Guide for a 10 mm ground stainless rod where it leaves an air cylinder.
- Seat: a 12 mm bore in an aluminium cap, 5.8 mm deep, open at the top, with a ledge at the bottom that has a 10.5 mm hole. The bush must stay put without further parts.
- Motion: 20 mm strokes, about 70 mm/s, ten cycles a minute, greased once.
- The rod's upper end is already guided to 0.03 mm a side by a stronger guide. The bush must not fight that guide.
- The rod goes in from below.
- Dry hall, -20 to 60 °C; 300 a year.

Phosphor bronze runs well on a ground stainless rod with grease, and a bush this small is simply turned, with seat and bore in one chucking so that they share an axis.

The outside is 12.04 mm, a 0.04 mm press in the seat. That closes the bore by up to about the same amount, so it is turned to 10.1 mm and ends with at least 0.03 mm a side. The rod is thus never held more tightly here than at its upper guide, which takes the side loads.

The bush fills the 5.8 mm seat. Its lower outside edge has a slim chamfer, 0.3 mm by 0.6 mm, to start the press. A 0.3 mm chamfer at the lower end of the bore leads the rod in.

CAD program (build123d, mm):

```python
"""Rod bush."""

from build123d import *

EDGE = 0.3
ROD_D = 10
BUSH_SEAT_D, BUSH_L = 12, 5.8
BUSH_D, BUSH_BORE = BUSH_SEAT_D + 0.04, ROD_D + 0.1  # pressed in, it leaves the rod at least as much play as the upper guide does


def half_section(*points):
    """A turned outline from (radius, height) corners."""
    with BuildSketch(Plane.XZ, mode=Mode.PRIVATE) as section:
        with BuildLine():
            Polyline(*points, close=True)
        make_face()
    return section.sketch


r = BUSH_BORE / 2
with BuildPart() as bush:
    revolve(half_section(
        (r + EDGE, -BUSH_L), (BUSH_D / 2 - EDGE, -BUSH_L), (BUSH_D / 2, 2 * EDGE - BUSH_L), (BUSH_D / 2, 0),
        (r, 0), (r, EDGE - BUSH_L)), Axis.Z)

result = bush.part
```
